- Holds a 750 W servo motor on a robot's shoulder and lets its belt be tensioned.
- Datum: the motor's axis. Motor face: 80 mm square, spigot 70 mm across and 2.5 high, shaft 19 mm, four holes for M5 × 12 on a 90 mm circle, flange 7 mm thick.
- The casting has M5 threads 26 mm along the belt and 49 mm across it, each way, in a recess 115 mm wide. The recess reaches 42 mm from the axis toward the driven pulley and 41.8 mm away from it, and is 5 mm deep, with corners of 6 mm radius.
- Travel along the belt: 0.8 mm to tighten, 1.5 mm to slacken.
- A foam gasket crosses the outer face, about 27 to 31 mm from the axis. It needs a closed surface, flush with the casting.
- Peak motor torque is 7.2 N m, on a pulley of 22.3 mm pitch radius.
- 500 a year.

To lie flush in the recess the plate is 5 mm thick. Flange and plate together make 12 mm, so the M5 × 12 motor screws fill their threads and end level with the outer face.

The gasket decides the middle. A through hole for the 70 mm spigot would lie open under it. So the spigot gets a blind seat, 70.1 mm across and 3 mm deep, which leaves a 2 mm floor, and only a 26 mm hole lets the shaft through.

Four slots give 1.5 mm each way along the belt. The outline of 81 × 114 mm leaves 0.8 mm in the recess for tightening. Its two corners away from the driven pulley have 6 mm chamfers for this: 4 mm ones, as on the other two corners, would meet the recess's 6 mm radii after 0.6 mm, 0.2 mm short.

At peak the belt pulls with 7.2 / 0.0223 = 323 N. Four M5 screws at a modest 4 kN each hold 0.15 × 16,000 = 2.4 kN by friction, so the slots do not creep.

S235 is laser-cut, the seat is milled, four threads are tapped, and zinc keeps off rust.

The part in build123d (millimetres):

```python
"""J2 motor plate. The spigot's seat is blind, so that the cover's gasket crosses a closed face."""

import math
from collections import namedtuple
from build123d import *

CUT = Mode.SUBTRACT
CLEARANCE = {3: 3.4, 4: 4.5, 5: 5.5, 6: 6.6, 8: 9, 10: 11}  # ISO 273, medium


def grid(xs, ys):
    return [(x, y) for x in xs for y in ys]


def both(size):
    return -size, size


WORLD = Location()
Motor = namedtuple("Motor", "watts torque side spigot pcd m flange shaft reach key stator brake encoder cap grams holds")  # holds: the brake's torque
MOTOR_750 = Motor(750, 2.4, 80, 70, 90, 5, 7, 19, 32, 6, 68, 32, 24, 48, (1500, 650, 620, 130), 3.2)
Plate = namedtuple("Plate", "motor t back front half corner slots")
J2_PLATE = Plate(MOTOR_750, 5, -40, 41, 57, 6, grid(both(26), both(49)))  # its front corners clear the recess's radii as the belt is tightened
SLOT_TRAVEL = 3
J2_SHAFT_HOLE = 26
J2_SPIGOT_SEAT = (MOTOR_750.spigot + 0.1, 0, 3)


def rect(x0, x1, y0, y1, r=0):
    with BuildSketch() as sketch:
        with Locations(((x0 + x1) / 2, (y0 + y1) / 2)):
            Rectangle(abs(x1 - x0), abs(y1 - y0))
        if r:
            fillet(sketch.vertices(), r)
    return sketch.sketch


def outline(*corners):
    """A polygon; a third number rounds that corner."""
    points = [corner[:2] for corner in corners]
    if sum(a[0] * b[1] - a[1] * b[0] for a, b in zip(points, points[1:] + points[:1])) < 0:
        points.reverse()
    with BuildSketch() as sketch:
        Polygon(*points, align=None)
        for x, y, r in (corner for corner in corners if len(corner) == 3):
            fillet(sketch.vertices().sort_by_distance((x, y, 0))[0], r)
    return sketch.sketch


def turned(*corners, mode=Mode.ADD, at=WORLD):
    """Revolves a profile of (radius, z) corners."""
    revolve(at * (Plane.XZ * outline(*corners)), Axis(at.position, Plane(at).z_dir), mode=mode)


def seat(at, d, mouth, floor, lead=0.5):
    """A bore from z = mouth to z = floor, with a lead-in at its mouth."""
    way = math.copysign(1, floor - mouth)
    turned((0, mouth - way), (d / 2 + lead, mouth - way), (d / 2 + lead, mouth), (d / 2, mouth + way * lead), (d / 2, floor), (0, floor), mode=CUT, at=at)


def motor_plate(plate, hole=None):
    """The slots let the motor slide to tension its belt."""
    with BuildPart() as part:
        with BuildSketch() as blank:
            add(rect(plate.back, plate.front, *both(plate.half)))
            chamfer(blank.vertices().group_by(Axis.X)[-1], plate.corner)
            chamfer(blank.vertices().group_by(Axis.X)[0], 4)
            Circle((hole or plate.motor.spigot + 0.4) / 2, mode=CUT)
            with Locations(*plate.slots):
                SlotCenterToCenter(SLOT_TRAVEL, CLEARANCE[5], mode=CUT)
            with PolarLocations(plate.motor.pcd / 2, 4, start_angle=45):
                Circle(plate.motor.m / 2, mode=CUT)
        extrude(amount=plate.t)
    return part.part


with BuildPart() as plate:
    add(motor_plate(J2_PLATE, J2_SHAFT_HOLE))
    seat(WORLD, *J2_SPIGOT_SEAT)

result = plate.part
```
